This piece hangs a 60 g toy from a strap, and is its rear foot on a desk. Coordinates are y backward and z above the floor, on the toy's mid-plane.

The belly's outline passes (4.7, 10.7), (9.8, 7.4), (17.4, 6.6) and (25.7, 9.6). You may pierce it between y = 1 and 7. Inside, a screw boss crosses at (10.3, 14.1), 4.8 mm across at the board named below and widening by 1° a side toward the pad. Further up, two ribs form a corner at (2.0, 21.6), open forward and down and tilted 8° with the torso. Near the boss, keep between a board 2 mm to one side of the mid-plane and a foam pad 2.3 mm to the other.

The toy's weight falls between y = 6.8 and 7.7. Straps are up to 10 mm wide and 3 mm thick, go on by hand and must not slip off. A strap or thin cord may pull down with 70 N as far back as y = 19. 100,000 a year.

A strap has to push its way in and then stay, so this is a spring. Acetal suits that, injection moulded in one piece, 6 mm wide.

The underside is flat from y = 4.4 to about 19, which puts the weight over it. The arm then rises to a crest drawn 0.6 mm into the belly, so it presses there when fitted and closes the mouth.

The worst pull is a cord at y = 19, 15 mm behind the stem's middle: 1050 N mm. The 4.3 mm thick stem, with rounded edges, sees about 62 MPa, against about 65 for acetal. That is a thin margin, to be proved by test.

The pull must not rest on the edge of the belly's opening. A heel 3.6 mm wide and 3.2 mm thick reaches over the screw boss, with 0.14 mm of clearance on the board's side and 0.09 on the pad's, and the root's head sits in the ribs' corner to stop it rocking. A cord at y = 19 pulls 8.7 mm behind the boss, so the upper rib has to hold the head down with 54 N, 11.2 mm in front of the boss, and the heel bears 124 N. A heel 2.2 mm thick would see about 85 MPa between boss and stem, 20 more than acetal stands. The thicker heel's top ends at y = 4, to clear the rear rib by 0.3 mm. Its weakest section is at its root, 4.3 mm thick from the hollow over the boss up to the foot of its front face. The 124 N act 4.7 mm behind the middle of this section, which sees about 61 MPa: as thin a margin as the stem's, to be proved by the same test. Holes from both sides core the thick front bend and the heel's root, leaving a 2.4 mm web.

CAD program (CadQuery, mm):

```python
"""Hook."""

import math
import cadquery as cq

ROUND_DRAFT = 1
LEAD = 0.3  # chamfer on the heel's edges
LEAN = 8
TORSO = cq.Location((0, 4.7, 52.1), (1, 0, 0), LEAN)
TORSO_SCREWS = ((0.3, -38.4), (6.6, -4), (7.4, -41.2))  # y, z
BOARD_BOSS_D = 4.8
HOOK_W, HOOK_EDGE_R, HOOK_FRONT_Y, HOOK_BACK_Y = 6, 0.7, 1.9, 6.2
HOOK_ARM = ((HOOK_FRONT_Y, 0, 2.5), (21.8, 0, 4), (25, 7.7, 0.8), (29.2, 7.8, 0.85), (29.2, 9.6, 0.85), (23.8, 9.6, 1.6), (20.6, 2, 2.2), (HOOK_BACK_Y, 4.4, 3))
HOOK_NECK = ((HOOK_FRONT_Y, 15.4, 3), (HOOK_BACK_Y, 16, 3))  # here its root turns forward along the belly
HOOK_CORES, HOOK_CORE_D, HOOK_WEB = ((4.6, 2.7), (4.1, 15.4)), 2, 2.4  # the thick bend and the heel's root are cored from both sides
HOOK_HEAD_YS = (-10.6, -6.9)
HOOK_HEAD_ZS = (-31.8, -29.8)
HOOK_BOSS, HEEL_W, HEEL_T, HEEL_L, HEEL_GAP = TORSO_SCREWS[0], 3.6, 3.2, 2.2, 0.15  # the root's heel lies over this screw boss, between board and foam pad, and takes the pull
HEEL_FRONT_Y = -5.3  # in the torso: the heel's top ends here, behind the rear rib
SIDES = (-1, 1)


def slope(degrees):
    return math.tan(math.radians(degrees))


def above_floor(y, z):
    """A place in the leaning torso, as y and z above the floor."""
    place = (TORSO * cq.Location((0, y, z))).toTuple()[0]
    return place[1], place[2]


def post(at, x0, x1, d, draft=ROUND_DRAFT):
    """A round boss or hole along x at (y, z): d across at x0, widening toward x1."""
    length = abs(x1 - x0)
    direction = cq.Vector(1 if x1 > x0 else -1, 0, 0)
    return cq.Solid.makeCone(d / 2, d / 2 + length * slope(draft), length, cq.Vector(x0, *at), direction)


def rounded_outline(corners):
    """A polygon through corners (u, v, radius)."""
    points = [corner[:2] for corner in corners]
    outline = cq.Sketch().polygon([*points, points[0]])
    for u, v, radius in corners:
        if radius:
            outline = outline.reset().vertices(cq.selectors.NearestToPointSelector((u, v, 0))).fillet(radius)
    return outline.reset()


def hook_outline(arm):
    """The side view of the hook's root and stem, which go on as arm."""
    (front, back), (bottom, top) = HOOK_HEAD_YS, HOOK_HEAD_ZS
    head = [(*above_floor(y, z), 0.8) for y, z in ((back, bottom), (back, top), (front, top), (front, bottom))]
    return rounded_outline((HOOK_NECK[0], *arm, HOOK_NECK[1], *head))


def hook_heel():
    """The heel behind the hook's stem. Its throat rises from the stem's back and ends over the screw boss."""
    (y, z), reach = above_floor(*HOOK_BOSS), BOARD_BOSS_D / 2 + HEEL_GAP
    throat, top = y - HOOK_BACK_Y, HOOK_BOSS[1] + reach + HEEL_T
    foot, tip = z + reach - throat, above_floor(HOOK_BOSS[0] + HEEL_L, top)
    outline = (
        rounded_outline((((HOOK_FRONT_Y + HOOK_BACK_Y) / 2, foot, 0), (tip[0], foot, 0), (*tip, 1), (*above_floor(HEEL_FRONT_Y, top), 0)))
        .push([(y, foot)])
        .circle(throat, mode="s")
        .reset()
    )
    return (
        cq.Workplane("YZ", origin=(-HEEL_W / 2, 0, 0))
        .placeSketch(outline)
        .extrude(HEEL_W)
        .faces("|X")
        .edges()
        .chamfer(LEAD)
    )


hook = (
    cq.Workplane("YZ", origin=(-HOOK_W / 2, 0, 0))
    .placeSketch(hook_outline(HOOK_ARM))
    .extrude(HOOK_W)
    .faces("|X")
    .edges()
    .fillet(HOOK_EDGE_R)
    .union(hook_heel())
)
for at in HOOK_CORES:
    for side in SIDES:
        hook = hook.cut(cq.Workplane(obj=post(at, side * HOOK_WEB / 2, side * HOOK_W, HOOK_CORE_D)))

result = hook
```
